A damper blade hangs on its link by one small pivot, and each register has two, so 400,000 are needed a year.

- The link is spring strip, 0.5 mm thick, with a 2.7 mm hole. The pivot is fixed in it for good.
- The blade's ear is 0.6 mm sheet with a 3.2 mm hole. It slips on endwise at assembly and must turn freely through 89°.
- Link and ear stay 1 mm apart, pressed toward each other with 10 N.
- Across the pivot: up to 48 N when the damper is forced shut.
- Behind the link, a wheel's rim passes 1.5 mm from the strip.
- Damp air, no lubrication.

The pivot needs a fixed end, a spacer and a journal. Cold heading makes all three from wire in two blows, at a rate that suits this quantity. I use C10C, soft enough to spin over, and zinc plate it against damp.

A collar 5.5 mm wide and 1 mm thick sets the gap and carries the 10 N. The 3 mm journal leaves 0.2 mm of play in the ear. It is 4 mm long, so the ear can ride about 3 mm off the collar and still be held. Its end is rounded to find the hole.

On the other side a 2.5 mm tail passes the strip and is spun into a head 4 mm wide and 0.8 mm high. That leaves 0.7 mm to the wheel's rim.

The 48 N acts 1.3 mm from the strip: 62 N·mm over 1.5 mm³ is 41 MPa in the tail.

The part in CadQuery (millimetres):

```python
"""Link rivet. Set in the tie bar, it turns in a blade's ear"""

import cadquery as cq

BAR_T = 0.5
RIVET_D, RIVET_L, COLLAR_D, COLLAR_L, RIVET_TAIL_D, RIVET_SET_D = 3, 4, 5.5, 1, 2.5, 4
SET_H = 0.8
length = RIVET_L
sheet = BAR_T

rivet = (
    cq.Workplane("XY")
    .circle(COLLAR_D / 2)
    .extrude(-COLLAR_L)
    .faces("<Z")
    .workplane()
    .circle(RIVET_D / 2)
    .extrude(length)
    .faces(">Z")
    .workplane()
    .circle(RIVET_TAIL_D / 2)
    .extrude(sheet)
    .faces(">Z")
    .workplane()
    .circle(RIVET_SET_D / 2)
    .extrude(SET_H)
    .faces("<Z or >Z")
    .edges()
    .fillet(SET_H / 2)
)

result = rivet
```
